- The job: tie together the two side cheeks of a robot's drive cradle, and carry its two springs.
- Datum: the bar's middle, on the line between the cheeks' fixing holes.
- Cheeks: 4 mm steel, inner faces 136 mm either side. Each has two holes for M6 × 20 screws 12 apart and two for 5 × 12 dowels 30 apart, all on the level of the datum.
- Springs: 32 mm outside, 35 N each, standing 114 mm either side of the middle with their feet 5 mm above the datum.
- The wheels' overhang bends the bar by 9 N m in the upright plane; they should stay within 0.5° of upright.
- On uneven floor one cheek turns about 3° against the other. The bar must allow this with little resistance, or a tyre lifts.
- Indoors. 100 a year.

The bar has to be stiff in bending and soft in twist, which calls for an open section. I saw 40 × 16 flat bar in 6061-T6 to 272 mm and mill its middle 184 mm to a tee: a flange 40 × 4 below, and a web 5 thick and 12 high above it.

The torsion constant falls to about (40 × 4³ + 12 × 5³) / 3 = 1,350 mm⁴, against some 40,000 for the solid bar. A 3° twist then takes about 10 N m and puts about 37 MPa of shear in the web. In bending, 9 N m over a section modulus of 315 mm³ gives 29 MPa, and each half of the tee bends by about 0.18°.

Both ends keep the full section. They hold the M6 threads, 18 deep, the dowel holes, and spring pockets 33 across and 3 deep. The tee's ends are rounded to 12 mm and its roots to 2 mm, because the twist repeats with every unevenness.

CAD program (CadQuery, mm):

```python
"""Cross bar. It ties the cheeks together, and the springs stand in its pockets. Its middle is a tee, stiff in bending and soft in twist. Here the bar lies along z, and y is up."""

import cadquery as cq

PLATE_T = 4
GEAR_FACE = 136
CROSS_BAR = (40, 16)
CROSS_SCREWS = 12
CROSS_DOWELS = 30
CROSS_DOWEL = (5, 12)
TEE_LEN, TEE_WEB, TEE_FLANGE, TEE_END_R, TEE_ROOT_R = 184, 5, 4, 12, 2  # the middle of the cross bar
SPRING_Y = 114
SPRING_POCKET = (33, 3)
TAP_DRILL = {3: 2.5, 4: 3.3, 5: 4.2, 6: 5, 8: 6.8}
CROSS_THREAD = (18, 22)


def lathed(profile):
    """A solid of revolution about z, from (diameter, z) corners."""
    return (
        cq.Workplane("XZ")
        .polyline([(d / 2, z) for d, z in profile])
        .close()
        .revolve(360, (0, 0, 0), (0, 1, 0))
    )


def tapped(size, thread, depth):
    """A blind tapped hole down from z = 0: the thread, the core hole under it, and the drill's point."""
    core = TAP_DRILL[size]
    return lathed([(0, 0), (size, 0), (size, -thread), (core, -thread), (core, -depth), (0, -depth - 0.3 * core)])


CROSS_ENDS = [cq.Plane((0, 0, way * GEAR_FACE), (1, 0, 0), (0, 0, way)) for way in (1, -1)]
CROSS_DOWEL_DEPTH = CROSS_DOWEL[1] - PLATE_T + 2

width, height = CROSS_BAR
reliefs = (
    cq.Workplane("XZ", origin=(0, height / 2, 0))
    .rarray(width + TEE_WEB, 1, 2, 1)
    .rect(width, TEE_LEN)
    .extrude(height - TEE_FLANGE)
    .edges("|Y")
    .fillet(TEE_END_R)
    .faces("<Y")
    .edges()
    .fillet(TEE_ROOT_R)
)
bar = cq.Workplane("XY").box(width, height, 2 * GEAR_FACE).cut(reliefs)

screw_hole = tapped(6, *CROSS_THREAD).val()
for end in CROSS_ENDS:
    dowel_holes = (
        cq.Workplane(end)
        .rarray(CROSS_DOWELS, 1, 2, 1)
        .circle(CROSS_DOWEL[0] / 2)
        .extrude(-CROSS_DOWEL_DEPTH)
    )
    screw_holes = (
        cq.Workplane(end)
        .rarray(CROSS_SCREWS, 1, 2, 1)
        .eachpoint(lambda loc: screw_hole.moved(loc), useLocalCoordinates=True)
    )
    bar = bar.cut(dowel_holes).cut(screw_holes)

spring_pockets = (
    cq.Workplane("XZ", origin=(0, height / 2, 0))
    .rarray(1, 2 * SPRING_Y, 1, 2)
    .circle(SPRING_POCKET[0] / 2)
    .extrude(SPRING_POCKET[1])
)

result = bar.cut(spring_pockets)
```
